The electronics deck of our survey drone is a 2 mm sheet hung between two round rails. It needs an upright stiffener across each end, 60 pieces a year.

Heights count from the rails' axes, widths from the middle. The rails are 25 mm across, at ±184 mm, and pass through the stiffener without resting on it; clamps on the deck carry the load a few millimetres away. The deck's top face is 17 mm below the axes. It has round-ended slots, 11.7 × 2.2 mm, at ±25, ±95 and ±150 mm, and is 408 mm wide.

Bundles of leads pass lengthwise between 117 and 164 mm on both sides, within 12 mm of the axes' height. In a 3 g landing, boards and deck load each stiffener with 12 N, spread along it. Expect dew, and bare solder joints nearby.

With solder joints close by, the rib should insulate, so it is routed from 2 mm phenolic laminate. It measures 406 × 34 mm. That height leaves 4.1 mm above and below the rail holes, which are 25.8 mm so that the rails pass freely.

Between the lead ways, seven triangular windows make a truss. Beside it, a window of 52 × 25 mm on each side lets the leads through. These open windows are the weakest place, because nothing braces their edges. Near a rail the shear is 6 N; shared by two edges over half the window, it bends each with 3 × 26 = 78 N mm. An edge 4.5 mm deep and 2 mm thick then sees 12 MPa, which the laminate stands easily.

Six tabs, 10 mm wide, are bonded into the deck's slots. A 2.2 mm relief at each side of a tab clears the cutter's radius, so the lower edge sits flat on the deck.

CAD program (build123d, mm):

```python
"""Deck rib."""

from build123d import *

TUBE_D = 25
TUBE_HOLE = TUBE_D + 0.8  # the clamps locate the tubes, the plates only let them pass
RAIL_X = 184
M3_CLEAR = 3.4
CLAMP_W = 38
CLAMP_H = 17
PLY = 2
TAB_W = 10
SLOT_W = 2.2
RIB = 5
WINDOW_R = 2.5
WAY_X = (112, 169)
EAR_X = RAIL_X + CLAMP_W / 2
DECK_TABS = (25, 95, 150)
SIDES = (-1, 1)


def both(values):
    return [s * v for v in values for s in SIDES]


def rounded(points, radius, inset=0):
    """A polygon with round corners, its sides moved in by inset."""
    with BuildSketch() as outline:
        area = sum(a[0] * b[1] - a[1] * b[0] for a, b in zip(points, [*points[1:], points[0]]))
        Polygon(*(points if area > 0 else points[::-1]), align=None)
        if inset:
            offset(amount=-inset, kind=Kind.INTERSECTION)
        fillet(outline.vertices(), radius)
    return outline.sketch


def windows(cells, rib=RIB, mirrored=False):
    """Cuts a window in each cell, which leaves ribs between them."""
    for cell in cells:
        for s in SIDES if mirrored else (1,):
            add(rounded([(s * x, y) for x, y in cell], WINDOW_R, rib / 2), mode=Mode.SUBTRACT)


def warren(x0, x1, count, low, high, high_end=None):
    """The cells of a Warren truss from x0 to x1; its top chord may slope."""
    xs = [x0 + (x1 - x0) * k / (count - 1) for k in range(count)]
    top = lambda x: high if high_end is None else high + (high_end - high) * (x - x0) / (x1 - x0)
    nodes = [(x, top(x) if k % 2 else low) for k, x in enumerate([x0, *xs, x1])]
    return [nodes[k : k + 3] for k in range(count)]


def oblong(x0, x1, y0, y1):
    return [(x0, y0), (x1, y0), (x1, y1), (x0, y1)]


def tabs(places):
    """A tab that stands along y across each place, with a cutter relief at each root."""
    with Locations(*places):
        Rectangle(TAB_W, 2 * PLY)
        with GridLocations(TAB_W + SLOT_W, 0, 2, 1):
            Circle(SLOT_W / 2, mode=Mode.SUBTRACT)


def holes(points, diameter=M3_CLEAR):
    with Locations(*points):
        Circle(diameter / 2, mode=Mode.SUBTRACT)


edge = CLAMP_H - 2
with BuildPart() as rib:
    with BuildSketch():
        RectangleRounded(2 * EAR_X, 2 * CLAMP_H, 2)
        windows(warren(-WAY_X[0], WAY_X[0], 7, -edge, edge))
        windows([oblong(*WAY_X, -edge, edge)], mirrored=True)
        holes([(x, 0) for x in both([RAIL_X])], TUBE_HOLE)
        tabs([(x, -CLAMP_H) for x in both(DECK_TABS)])
    extrude(amount=PLY / 2, both=True)

result = rib.part
```
